A lifting arm turns endlessly round a fixed upright spindle, 60 of which are needed a year, and 12 mm air hose must pass up through it. Heights count from the column's top face, which has a 60 bore and twelve M8 threads on a 108 circle: a brake disc (bore 68.4, six M6 on an 80 circle) lies at 161, a 60 x 85 x 17 taper roller bearing starts at 183 with a 68 mm seal below it, a 40 x 68 x 19 one starts at 335, and above that come a 10 mm ring, then from 364 an M40 x 1.5 nut with tab washer, and an M22 x 1.5 air union with a 19 mm hose socket in the end. The arm tilts the spindle with 1.9 kNm, and a 13.8 mm parking pin at height 15 enters 10 mm, to radius 52, and brings 660 Nm of torque.

The tilting moment is greatest at the lower bearing, so that section decides. With a 60 seat and a 20.5 airway, which takes the 19 socket, the modulus is 20,900 mm³ and 1.9 kNm gives 91 MPa. The shoulder has only a 1 mm radius, which raises this locally, so I use heat-treated 42CrMo4.

It is turned from bar, with both bearing seats in one set-up so that they run true to each other. Between the seats it tapers from 60 to 40, as the moment falls toward the upper bearing.

The foot is a 124 x 25 flange with a 6 mm spigot for the column's bore. Its twelve holes are set half a pitch round, so that the 14.5 hole for the parking pin lies between two screws. The 92 neck carries the disc's threads and is bored 50 from below. A thread relief and a 7 mm keyway serve the nut and its tab washer.

The part in FreeCAD (millimetres):

```python
"""Slew spindle. Hollow, for the air."""

import FreeCAD as App
import Part
from FreeCAD import Vector
from math import cos, radians, sin, sqrt

PITCH = {5: 0.8, 6: 1, 8: 1.25, 10: 1.5, 12: 1.75}
FINE = 1.5  # pitch of nuts, noses and fittings from M14 up
RELIEF_W, RELIEF_DEPTH = 3.15, 2.3  # thread relief, on the diameter
CLEAR = {5: 5.5, 6: 6.6, 8: 9, 10: 11}
COLUMN_TOP = 1930
CAP_T = 15
CAP_BORE = 60
SLEW_TAPER = (60, 85, 17)
TAPER = (40, 68, 19)
TIGHT, SLIP, SHOULDER_R = 0.02, 0.01, 1  # the lower bearing's inner ring sits tight, m5; the upper one slides, so that the nut can set the bearings
NUT_THREAD = 13
LOCKNUTS = {40: (58, 9, 6, 2.5), 25: (38, 7, 5, 2)}  # KM 8 and KM 5: across, high; width and depth of their slots, and of the inner tabs of MB 8 and MB 5
KEYWAYS = {thread: (w + 1, depth + 0.5) for thread, (_, _, w, depth) in LOCKNUTS.items()}
FLANGE_Z, FLANGE_D, FLANGE_T, FLANGE_SPIGOT, FLANGE_PCD, FLANGE_HOLES = COLUMN_TOP + CAP_T, 124, 25, 6, 108, 12
NECK_D, NECK_BORE, NECK_BORE_L, AIRWAY_D, UNION_THREAD, UNION_THREAD_L = 92, 50, 135, 20.5, 22, 16
SLEW_DISC_Z, SLEW_DISC_PCD, SLEW_COLLAR_D = 2106, 80, 68
SLEW_LOWER_Z = 2128
SLEW_UPPER_Z = 2280
SEAL_RING_L = 10
SLEW_NUT_Z = SLEW_UPPER_Z + TAPER[2] + SEAL_RING_L
SPINDLE_TOP = SLEW_NUT_Z + NUT_THREAD
LOCK_Z = 1960
LOCK_DEPTH = 10
LOCK_HOLE = 14.5
X = Vector(1, 0, 0)
Z = Vector(0, 0, 1)


def polar(r, angle, z):
    return Vector(r * cos(radians(angle)), r * sin(radians(angle)), z)


def circle_of(d, count, z, start=0):
    return [polar(d / 2, start + 360 * k / count, z) for k in range(count)]


def half_section(*steps, edge=0.5):
    """A turned section through (diameter, z), out along the bottom and up the outside, with its square edges broken; a third number rounds a shoulder."""
    points = [Vector(d / 2, 0, z) for d, z, *_ in steps]
    edges, starts, ends = [], [], []
    for a, b, c, (_, _, *r) in zip(points[-1:] + points, points, points[1:] + points[:1], steps):
        into, out = b - a, c - b
        u, v = Vector(into).normalize(), Vector(out).normalize()
        size = 0
        if r:
            size = r[0]
        elif edge and b.x > 4 and into.cross(out).y < 0 and abs(into.dot(out)) < 1e-6 and min(into.Length, out.Length) > 2 * edge:
            size = edge
        start, end = b - u * size, b + v * size
        if r:
            middle = start + v * size + (u - v) * (size / sqrt(2))
            edges.append(Part.Arc(start, middle, end).toShape())
        elif size:
            edges.append(Part.LineSegment(start, end).toShape())
        starts.append(start)
        ends.append(end)
    for end, start in zip(ends, starts[1:] + starts[:1]):
        edges.append(Part.LineSegment(end, start).toShape())
    return Part.Face(Part.Wire(Part.sortEdges(edges)[0]))


def drill(d, depth, face, *spots):
    """Holes that enter at the spots, from the side that 'face' points to."""
    return [Part.makeCylinder(d / 2, depth, spot, face * -1) for spot in spots]


def tap(d, depth, face, *spots, pitch=None):
    """Blind threads; the core hole runs on for three pitches."""
    pitch = pitch or PITCH.get(d, FINE)
    return drill(d, depth, face, *spots) + drill(round(d - pitch, 1), depth + 3 * pitch, face, *spots)


def groove(root, d, z, width):
    base = Vector(0, 0, z)
    return Part.makeCylinder((d + 1) / 2, width, base).cut(Part.makeCylinder(root / 2, width, base))


def relief(d, z):
    return groove(d - RELIEF_DEPTH, d, z, RELIEF_W)


def keyway(d, seat, end):
    """For the inner tab of a washer that lies on z = seat; it runs out at the spindle's end."""
    width, depth = KEYWAYS[d]
    x, y = d / 2, width / 2
    arc = Part.Arc(Vector(x, -y, seat), Vector(x, 0, seat - y), Vector(x, y, seat)).toShape()
    sides = Part.makePolygon([Vector(x, y, seat), Vector(x, y, end), Vector(x, -y, end), Vector(x, -y, seat)])
    return Part.Face(Part.Wire([arc] + sides.Edges)).extrude(X * -depth)


def flange_holes(z):
    return circle_of(FLANGE_PCD, FLANGE_HOLES, z, 180 / FLANGE_HOLES)


disc, lower, upper, nut, top = (z - FLANGE_Z for z in (SLEW_DISC_Z, SLEW_LOWER_Z, SLEW_UPPER_Z, SLEW_NUT_Z, SPINDLE_TOP))
spigot, seat, seat_end, small = CAP_BORE - 0.05, SLEW_TAPER[0] + TIGHT, lower + SLEW_TAPER[2] + 2, TAPER[0] - SLIP
part = half_section((AIRWAY_D, -FLANGE_SPIGOT), (spigot, -FLANGE_SPIGOT), (spigot, 0), (FLANGE_D, 0), (FLANGE_D, FLANGE_T), (NECK_D, FLANGE_T, SHOULDER_R), (NECK_D, disc),
                    (SLEW_COLLAR_D, disc), (SLEW_COLLAR_D, lower), (seat, lower, SHOULDER_R), (seat, seat_end), (small, upper - 2), (small, top),
                    (AIRWAY_D, top), edge=0.8).revolve(Vector(0, 0, 0), Z, 360)
bottom = Vector(0, 0, -FLANGE_SPIGOT)
part = part.cut(Part.makeCylinder(NECK_BORE / 2, NECK_BORE_L, bottom))
part = part.cut(Part.makeCone(NECK_BORE / 2 + 0.8, NECK_BORE / 2, 0.8, bottom))
part = part.cut(relief(TAPER[0], nut - RELIEF_W))
part = part.cut(keyway(TAPER[0], nut, top))
holes = drill(UNION_THREAD, UNION_THREAD_L, Z, Vector(0, 0, top))
holes += drill(CLEAR[8], FLANGE_T, Z * -1, *flange_holes(0))
holes += tap(6, 14, Z, *circle_of(SLEW_DISC_PCD, 6, disc))
holes += drill(LOCK_HOLE, LOCK_DEPTH + 1, X * -1, Vector(-FLANGE_D / 2, 0, LOCK_Z - FLANGE_Z))  # takes the lock's plunger
for hole in holes:
    part = part.cut(hole)

result = part.removeSplitter()
Part.show(result)
```
